This plate closes the outer end of a rotary stage's connector box and carries the stage's cable socket and a slide switch. Heights count from the ledge that the box stands on. The box's frame, 28.8 mm wide, has M2 threads 11.3 mm either side of centre, 14 mm up. The socket's centre is 9.7 mm up; its M11 neck has a flat 4.8 mm from the centre, is 6 mm long, and takes a 2 mm nut behind the plate. The switch is centred 24 mm up behind the plate, with M2 threads 19 mm apart and a 3.6 mm square knob that slides 3 mm sideways and reaches 6 mm forward. A sheet cover, 29 mm wide inside, comes down over the top edge to 34.8 mm. Users plug and unplug by hand; 400 a year.

Everything here is an outline or a hole, so the plate is laser cut from 6061-T6 and black anodised, with no bends.

It is 2 mm thick. With the 2 mm nut, that uses 4 mm of the socket's 6 mm neck, and the switch's knob still stands 4 mm out for a finger.

The socket's hole is 11.2 mm across with a flat 4.9 mm from its centre, so the socket cannot turn when a plug is twisted. The knob's slot is 7.4 x 4.4 mm: the full 3 mm travel with 0.4 mm to spare all round, so the switch's own stops end the travel.

The plate is as wide as the frame and reaches up to 34.6 mm, 0.2 mm under the cover. If someone presses on the cover, it lands on this edge. The corners have a 1 mm radius to match the cover's bends.

The part in FreeCAD (millimetres):

```python
"""End plate."""

import math

import FreeCAD as App
import Part
from FreeCAD import Vector

CLEAR = {1.6: 1.8, 2: 2.4, 2.5: 2.9, 3: 3.4, 4: 4.5, 5: 5.5, 6: 6.6}  # ISO 273, medium
FRAME_W = 28.8
PANEL_T = 2
PANEL_BOTTOM, PANEL_TOP = -5, 34.6
PANEL_SCREW_Y, PANEL_SCREW_Z = 11.3, 14
SOCKET_Z = 9.7
SOCKET_THREAD_D = 11
SOCKET_FLAT = 4.8
SWITCH_Z, SWITCH_SCREW_PITCH, SWITCH_TRAVEL = 24, 19, 3
SWITCH_KNOB = 3.6
CUTOUT_PLAY = 0.2
COVER_BEND_R = 1
PANEL_SCREWS = [(y, PANEL_SCREW_Z) for y in (-PANEL_SCREW_Y, PANEL_SCREW_Y)]
SWITCH_SCREWS = [(side * SWITCH_SCREW_PITCH / 2, SWITCH_Z) for side in (-1, 1)]


def socket_neck(play=0.0):
    r = SOCKET_THREAD_D / 2 + play
    flat = -SOCKET_FLAT - play
    half = math.sqrt(r**2 - flat**2)
    left, right = Vector(-half, flat, 0), Vector(half, flat, 0)
    arc = Part.Arc(right, Vector(0, r, 0), left).toShape()
    line = Part.LineSegment(left, right).toShape()
    return Part.Face(Part.Wire([arc, line]))


plate = Part.makeBox(FRAME_W, PANEL_TOP - PANEL_BOTTOM, PANEL_T, Vector(-FRAME_W / 2, PANEL_BOTTOM, 0))
corners = [e for e in plate.Edges if e.BoundBox.ZLength > PANEL_T / 2]
plate = plate.makeFillet(COVER_BEND_R, corners)

cutouts = [
    Part.makeCylinder(CLEAR[2] / 2, PANEL_T + 2, Vector(x, y, -1))
    for x, y in PANEL_SCREWS + SWITCH_SCREWS
]

slot_w = SWITCH_KNOB + SWITCH_TRAVEL + 4 * CUTOUT_PLAY
slot_h = SWITCH_KNOB + 4 * CUTOUT_PLAY
cutouts.append(Part.makeBox(slot_w, slot_h, PANEL_T + 2, Vector(-slot_w / 2, SWITCH_Z - slot_h / 2, -1)))

neck = socket_neck(CUTOUT_PLAY / 2).translated(Vector(0, SOCKET_Z, -1))
cutouts.append(neck.extrude(Vector(0, 0, PANEL_T + 2)))

result = plate.cut(cutouts)
Part.show(result)
```
